- Purpose: takes the load of a ceiling light off its thin canopy floor and props the light against the ceiling.
- Datum: centre of the canopy's inside floor, on which the part lies. The canopy's bore is 128.4 mm; the ceiling is 40.7 mm above the floor.
- M10 nipples come up at (0, ±41), each with a nut on this part. M5 studs pass at (±42.5, 0); their nuts pull the floor up.
- A heat pad, 24 x 40 mm, lies on the floor at (-3, 0) and must touch it.
- An earth stud with an 8 mm lug stands at (-38, 40).
- Near the ceiling, a 40 mm wide bar joins the studs; a strap of 51.1 mm radius turns.
- The ceiling hole is up to 105 mm across.
- Worst load: one nipple pulls down with 265 N while the far side presses on the ceiling with 303 N. No permanent bending.
- Yearly number: 20,000.

Between the nipples' line of pull and the studs there are 41 mm, so the plate must pass 265 x 41 = 10.9 Nm across its middle. It is 100 mm wide there. Less a 30 mm window and two 5.5 mm holes, 59 mm remain; at 2 mm thick that gives about 280 MPa. S355 steel bears it, while 1.5 mm would reach 490.

The window, 30 x 48 mm, lets the pad lie on the canopy itself. The web's corners are cut off by 30 mm, which clears the earth lug and the round canopy.

Two legs, 40 mm wide, rise to the ceiling. They stand 104.5 mm apart, 1.1 mm clear of the turning strap, and end in feet that point outward to a span of 126 mm, beyond the hole. The toes' corners are cut 10 x 2.7 mm; left square, they would hit the canopy. The loaded foot presses with about 1.5 MPa.

The piece is blanked in one stroke, bent on the brake with a 3 mm inside radius, and zinc plated.

The model, in CadQuery:

```python
"""Backing plate. Spares the canopy's thin floor; the heat pad stands in its window. Its feet bear on the ceiling, level with the canopy's rim, outside the ceiling hole."""

import cadquery as cq

POST_PITCH = 82
POST_YS = [POST_PITCH / 2, -POST_PITCH / 2]
STUD_HOLE = 5.5
CANOPY_H = 41.5
CANOPY_T = 0.8
STUD_PITCH = 85
STUD_XS = [STUD_PITCH / 2, -STUD_PITCH / 2]
NIPPLE_HOLE = 10.3
PLATE_L, PLATE_W, PLATE_T, PLATE_BEND, LEG_W, LEG_GAP, FOOT_SPAN, FOOT_CORNER = 100, 96, 2, 3, 40, 104.5, 126, (10, 2.7)
LEG_H = CANOPY_H - CANOPY_T
CASE_R = 3
CONVERTER_X = -3
PAD_WINDOW = (30, 48)

leg_in, leg_out, toe = LEG_GAP / 2, LEG_GAP / 2 + PLATE_T, FOOT_SPAN / 2
half = [
    (leg_out, 0),
    (leg_out, LEG_H - PLATE_T),
    (toe, LEG_H - PLATE_T),
    (toe, LEG_H),
    (leg_in, LEG_H),
    (leg_in, PLATE_T),
]


def at_leg(edge):
    return abs(edge.Center().y) < leg_out + PLATE_T


# bent strip: floor, legs and feet
strip = (
    cq.Workplane("YZ")
    .polyline(half + [(-y, z) for y, z in reversed(half)])
    .close()
    .extrude(LEG_W / 2, both=True)
)
strip = (
    strip.edges("|X")
    .filter(at_leg)
    .filter(lambda e: PLATE_T / 2 < e.Center().z < LEG_H - PLATE_T / 2)
    .fillet(PLATE_BEND)
)
strip = strip.edges("|X").edges("<Z or >Z").filter(at_leg).fillet(PLATE_BEND + PLATE_T)

# foot corners
x, y = LEG_W / 2, FOOT_SPAN / 2
dx, dy = FOOT_CORNER
outline = (
    cq.Workplane("XY")
    .polyline([
        (x, y - dy), (x - dx, y), (dx - x, y), (-x, y - dy),
        (-x, dy - y), (dx - x, -y), (x - dx, -y), (x, dy - y),
    ])
    .close()
    .extrude(LEG_H)
)

web = (
    cq.Workplane("XY")
    .box(PLATE_L, PLATE_W, PLATE_T, centered=(True, True, False))
    .edges("|Z")
    .chamfer((PLATE_L - LEG_W) / 2)
)
window = (
    cq.Workplane("XY")
    .box(*PAD_WINDOW, PLATE_T, centered=(True, True, False))
    .edges("|Z")
    .fillet(CASE_R)
    .translate((CONVERTER_X, 0, 0))
)
floor_holes = (
    cq.Workplane("XY")
    .pushPoints([(0, y) for y in POST_YS])
    .circle(NIPPLE_HOLE / 2)
    .extrude(PLATE_T)
    .pushPoints([(x, 0) for x in STUD_XS])
    .circle(STUD_HOLE / 2)
    .extrude(PLATE_T)
)

result = strip.intersect(outline).union(web).cut(window).cut(floor_holes)
```
